The two short walls of a 250 kVA transformer's oil tank must hold the oil and help to cool it.

- Each closes a gap of 420 mm between the long walls, and is 920 mm high from tank floor to top edge.
- Outside at the foot: a backing bar 50 high, with a drain socket of 42 mm diameter in the middle, 25 mm above the floor.
- Outside at the top: a rim whose leg hangs down 50 mm.
- Heat to pass to the air: about 680 W for each wall, an estimate. Oil and air move by themselves.
- Pressure: up to 0.3 bar, where the relief valve opens.
- Free room outward: 450 mm from the wall's inner face.
- Oil from −40 to +100 °C; oil-tight for life.
- 400 a year.

A flat wall of this size has 0.42 × 0.92 = 0.39 m² to lose 680 W, far too little. I therefore fold the wall into hollow fins that the oil flows through. It is corrugated from 1.21 mm strip, 810 wide; DC01 is soft enough for the tight folds and welds well. The folds run right across the strip, so both open ends of each fin are welded shut, and a plain strip 55 high is welded on along the top and the bottom.

Ten fins, 165 mm deep and 810 high, give 10 × 2 × 0.165 × 0.81 = 2.7 m², or about 250 W/m². Inside, each has a 6 mm gap for the oil. At 40 mm pitch 31.6 mm of air lies between fins, and 26 mm of plain sheet is left at each side for the corner welds.

The fins stop 55 mm from top and bottom. That clears the rim's leg and the backing bar by 5 mm each. A 20 mm hole at 25 mm height opens into the drain socket.

The weak spot is pressure: thin, flat fin sides will bulge at 0.3 bar. The first tank needs a pressure and leak test, and a heat run.

The part in CadQuery (millimetres):

```python
"""Tank end."""

import cadquery as cq

TANK_W = 420
TANK_H = 920
FIN_T, FIN_GAP, FIN_PITCH, FIN_RIM = 1.21, 6, 40, 55
END_FINS = (10, 165)
BAND_H = 50
DRAIN_RISE, DRAIN_HOLE = BAND_H / 2, 20


def fin_wall(long, count, deep):
    """A corrugated wall whose inner face lies on y = 0, with hollow fins toward +y."""
    wall = cq.Workplane("XY").box(long, FIN_T, TANK_H, centered=(True, False, False))
    roots = cq.Workplane("XZ", origin=(0, 0, TANK_H / 2)).rarray(FIN_PITCH, 1, count, 1)
    fins = roots.rect(FIN_GAP + 2 * FIN_T, TANK_H - 2 * FIN_RIM).extrude(-deep)
    gaps = roots.rect(FIN_GAP, TANK_H - 2 * FIN_RIM - 2 * FIN_T).extrude(
        -(deep - FIN_T), combine=False
    )
    return wall.union(fins).cut(gaps)


drain = (
    cq.Workplane("XZ", origin=(0, 0, DRAIN_RISE))
    .circle(DRAIN_HOLE / 2)
    .extrude(-FIN_T)
)

result = fin_wall(TANK_W, *END_FINS).cut(drain)
```
